A small motor lies on its side in a gearbox. This gear takes its drive round the corner and passes it to the next wheel.

- It runs loose on a fixed 2 mm steel pin, between thrust faces 5.4 mm across at z 0 and z 6.35.
- Motor pinion: acetal bevel, 10 teeth, module 0.5, shift +0.3. Its axis is level at z 4.35, and its teeth lie 4.5 to 6.7 mm from the pin's axis. Reduction here: 2.4.
- Next wheel: acetal spur, 30 teeth, module 0.5, shift -0.3, 10 mm from the pin, z 3.25 to 6.05. Reduction: 3.
- Under that wheel, on the same axis, sits its own pinion, 6.3 mm across, from z 0.05.
- About 3,700 rpm; 7 mN m if the motor stalls.
- Greased, closed box. 200,000 a year.

The two reductions fix the teeth: 24 bevel teeth for the motor and a 10-tooth spur pinion for the next wheel. They are one moulding, and both sets point upward, so they lie in the same mould half and stay concentric.

The bevel part has to fit under the next wheel and beside that wheel's pinion. Its teeth end 0.5 mm below the wheel. Its diameter is trimmed to 13.1 mm, which leaves 10 - 3.15 - 6.55 = 0.3 mm to the pinion. Inside the teeth it is hollowed down to a 1.5 mm web.

The spur pinion has a shift of +0.3, which thickens the roots of so few teeth. At stall it carries 7/2.5 = 2.8 N.

PA6 runs against acetal on both sides, since unlike plastics wear less on each other. The bore has 0.15 mm play on the pin, and the 6 mm height leaves 0.35 mm end play.

CAD program (CadQuery, mm):

```python
"""First gear. The brief's z 0, the lower thrust face, is z 32.65 here; the gear stands from 32.7 to 38.7."""

import math
import cadquery as cq


def polar(r, angle, centre=(0, 0)):
    return centre[0] + r * math.cos(math.radians(angle)), centre[1] + r * math.sin(math.radians(angle))


RUN = 0.15  # play of a running fit
LEAD_IN = 0.3
PIN_D = 2
MODULE, PINION, SHIFT, BACKLASH = 0.5, 10, 0.3, 0.09
BEVEL_TEETH = 24
SPLIT_Z = 37
LOW_Z, HIGH_Z = (32.7, 35.5), (35.9, 38.7)  # the two levels of gears


def peg(d, z0, z1):
    """A round boss or core of diameter d from z0 to z1."""
    return cq.Workplane("XY", origin=(0, 0, z0)).circle(d / 2).extrude(z1 - z0)


def bore(d, z0, z1, lead=LEAD_IN):
    """A hole with a lead-in at its mouth, z0."""
    profile = [(0, z0), (d / 2 + lead, z0), (d / 2, z0 + math.copysign(lead, z1 - z0)), (d / 2, z1), (0, z1)]
    return cq.Workplane("XZ").polyline(profile).close().revolve(360, (0, 0), (0, 1))


def flank(module, teeth, shift, addendum=1):
    """Radius and half angle of a 20 degree involute tooth at its root, at the start and middle of its flank, and at its tip."""
    pitch, pressure = module * teeth / 2, math.radians(20)
    base, root, tip = pitch * math.cos(pressure), pitch + module * (shift - 1.25), pitch + module * (shift + addendum)
    involute = lambda a: math.tan(a) - a
    thick = module * (math.pi / 2 + 2 * shift * math.tan(pressure)) - BACKLASH / 2
    start = max(base, root + 0.15 * module)
    return [(r, thick / 2 / pitch + involute(pressure) - involute(math.acos(min(base / r, 1)))) for r in (root, start, (start + tip) / 2, tip)]


def toothed(teeth, points, z):
    """The outline at height z of a wheel whose first tooth lies on +x."""
    outline = cq.Workplane("XY", origin=(0, 0, z))
    for k in range(teeth):
        rise, fall = ([polar(r, 360 * k / teeth + s * math.degrees(a)) for r, a in points] for s in (-1, 1))
        outline = outline.lineTo(*rise[0]) if k else outline.moveTo(*rise[0])
        outline = (
            outline.lineTo(*rise[1])
            .threePointArc(rise[2], rise[3])
            .lineTo(*fall[3])
            .threePointArc(fall[2], fall[1])
            .lineTo(*fall[0])
        )
    return outline.close()


def spur(teeth, shift, z0, z1):
    return toothed(teeth, flank(MODULE, teeth, shift), z0).extrude(z1 - z0)


def bevel(module, teeth, mate, shift, near, far):
    """Straight bevel teeth for a right-angle pair: the apex is the origin, and they run from z = near to z = far."""
    cone, reach = math.atan2(teeth, mate), module * math.hypot(teeth, mate) / 2
    back = teeth / math.cos(cone)
    rays = [(math.tan(cone + math.atan((r - module * back / 2) / reach)), a / math.cos(cone)) for r, a in flank(module, back, shift, 0.88)]
    sections = [toothed(teeth, [(abs(z) * t, a) for t, a in rays], z).val() for z in (near, far)]
    return cq.Workplane(obj=cq.Solid.makeLoft(sections, True))


result = (
    bevel(MODULE, BEVEL_TEETH, PINION, -SHIFT, -1.3, LOW_Z[0] - SPLIT_Z)
    .translate((0, 0, SPLIT_Z))
    .intersect(peg(13.1, LOW_Z[0], SPLIT_Z))
    .cut(peg(8.8, LOW_Z[0] + 1.5, SPLIT_Z))
    .union(spur(PINION, SHIFT, LOW_Z[0] + 1.5, HIGH_Z[1]))
    .cut(bore(PIN_D + RUN, LOW_Z[0], HIGH_Z[1]))
)
```
